- Stands still on a robot's trunk while a limb swings round it. A chain from it keeps the lower limb upright.
- Datum: front face of an 8 mm trunk plate with a 50 mm bore on the limb's axis. Screws can be reached only from behind.
- Behind the plate sits a gearhead 60 mm square. Its pilot fills the rear 5 mm of the bore.
- Flush gearhead screws lie in the plate's front face, on a 70 mm circle at 45°, and need keeping in.
- Chain: duplex, 6.35 mm pitch, rows 6.4 mm apart, middle 30 mm ahead of the datum. 24 teeth, up to 25 N m.
- A tooth stands in line with each gearhead screw, or the lower limb leans.
- The limb's rear wall starts 10 mm ahead and slides over this part through a 54 mm hole.
- A driven hub turns through the middle, with a 25 mm journal for a 25 × 37 × 7 bearing. Its flange starts 39 mm ahead.
- Indoors. 16 a year.

One piece does three jobs here: flange, sprocket and bearing housing. That keeps the teeth and the bearing on one axis. It is turned from C45, the teeth are milled, and it is blackened.

A 49.96 mm pilot, 2.5 mm deep, centres it in the plate. The flange is 84 mm across and 6 mm thick, which covers the gearhead screws and leaves 4 mm to the limb. Four M5 threads on a 72 mm circle take screws from behind, between the gearhead's.

Ahead of the flange a 42 mm spigot carries two rows of teeth, 52 mm over the tips, so the limb's 54 mm hole passes over them. The bore is 34 mm, opened to a press seat for the 37 mm bearing at the front end, almost under the chain. The spigot ends 36 mm ahead, 3 mm short of the hub's flange. At 25 N m its 42/34 mm section sees about 3 MPa of shear.

CAD program (CadQuery, mm):

```python
"""Root sprocket. z = 0 is the middle of the chain and +z points ahead; the plate's front face, the datum, lies at z = -30."""

import math
import cadquery as cq


def sin(angle):
    return math.sin(math.radians(angle))


def cos(angle):
    return math.cos(math.radians(angle))


def polar(r, angle, centre=(0, 0)):
    return (centre[0] + r * cos(angle), centre[1] + r * sin(angle))


def ring(r, count, first=0):
    return [polar(r, first + 360 * k / count) for k in range(count)]


LINK = 6.35
TEETH = 24
CHAIN_ROWS = (3.2, -3.2)
PITCH_R = LINK / 2 / sin(180 / TEETH)
SPROCKET_D, SPROCKET_BODY, TOOTH_T, TOOTH_SEAT = 52, 42, 2.7, 1.75
RIM_HALF = CHAIN_ROWS[0] + TOOTH_T / 2
LIMB_Y = -67
PLATE_BACK = -105
PLATE_T = 8
GEAR_FACE = PLATE_BACK - LIMB_Y
GEAR_PILOT = 50
SPROCKET_BOLTS = ring(36, 4)
MAIN_BEARING = (25, 37, 7)
BEARING_FIT = 0.008
FLANGE_D, FLANGE_T, SPIGOT_END, SPIGOT_BORE = 84, 6, 6, 34
FLANGE_Z = GEAR_FACE + PLATE_T


def tooth_gap():
    """The way through one gap from tip to tip: flank, roller seat (two ends), flank."""
    seat = polar(TOOTH_SEAT, 120, (PITCH_R, 0))
    flank = polar(4.5, 30, seat)
    return [flank, seat, (seat[0], -seat[1]), (flank[0], -flank[1])]


def cut_teeth(body):
    a, b, c, d = tooth_gap()
    tool = (
        cq.Workplane("XY", origin=(0, 0, -RIM_HALF))
        .moveTo(*a)
        .lineTo(*b)
        .threePointArc((PITCH_R - TOOTH_SEAT, 0), c)
        .lineTo(*d)
        .close()
        .extrude(2 * RIM_HALF)
    )
    for k in range(TEETH):
        body = body.cut(tool.rotate((0, 0, 0), (0, 0, 1), 360 * (k + 0.5) / TEETH))
    return body


def rim(body):
    return [(d / 2, z + way * TOOTH_T / 2) for z in CHAIN_ROWS for d, way in ((body, 1), (SPROCKET_D, 1), (SPROCKET_D, -1), (body, -1))]


ROOT_PILOT = FLANGE_Z - 2.5
ROOT_OUTSIDE = [(SPROCKET_BODY / 2 - 0.4, SPIGOT_END), (SPROCKET_BODY / 2, SPIGOT_END - 0.4), *rim(SPROCKET_BODY), (SPROCKET_BODY / 2, FLANGE_Z + FLANGE_T),
                (FLANGE_D / 2 - 0.4, FLANGE_Z + FLANGE_T), (FLANGE_D / 2, FLANGE_Z + FLANGE_T - 0.4), (FLANGE_D / 2, FLANGE_Z),
                (GEAR_PILOT / 2 - 0.02, FLANGE_Z), (GEAR_PILOT / 2 - 0.02, ROOT_PILOT + 0.4), (GEAR_PILOT / 2 - 0.42, ROOT_PILOT)]
ROOT_SEAT_R = (MAIN_BEARING[1] - BEARING_FIT) / 2
ROOT_INSIDE = [(ROOT_SEAT_R + 0.4, SPIGOT_END), (ROOT_SEAT_R, SPIGOT_END - 0.4), (ROOT_SEAT_R, SPIGOT_END - MAIN_BEARING[2]),
               (SPIGOT_BORE / 2, SPIGOT_END - MAIN_BEARING[2]), (SPIGOT_BORE / 2, ROOT_PILOT)]


def make_root_sprocket():
    sprocket = (
        cq.Workplane("XZ")
        .polyline(ROOT_OUTSIDE + ROOT_INSIDE[::-1])
        .close()
        .revolve(360, (0, 0), (0, 1))
    )
    sprocket = cut_teeth(sprocket)
    bolt_holes = (
        cq.Workplane("XY", origin=(0, 0, FLANGE_Z))
        .pushPoints(SPROCKET_BOLTS)
        .circle(5 / 2)
        .extrude(FLANGE_T)
    )
    return sprocket.cut(bolt_holes)


result = make_root_sprocket()
```
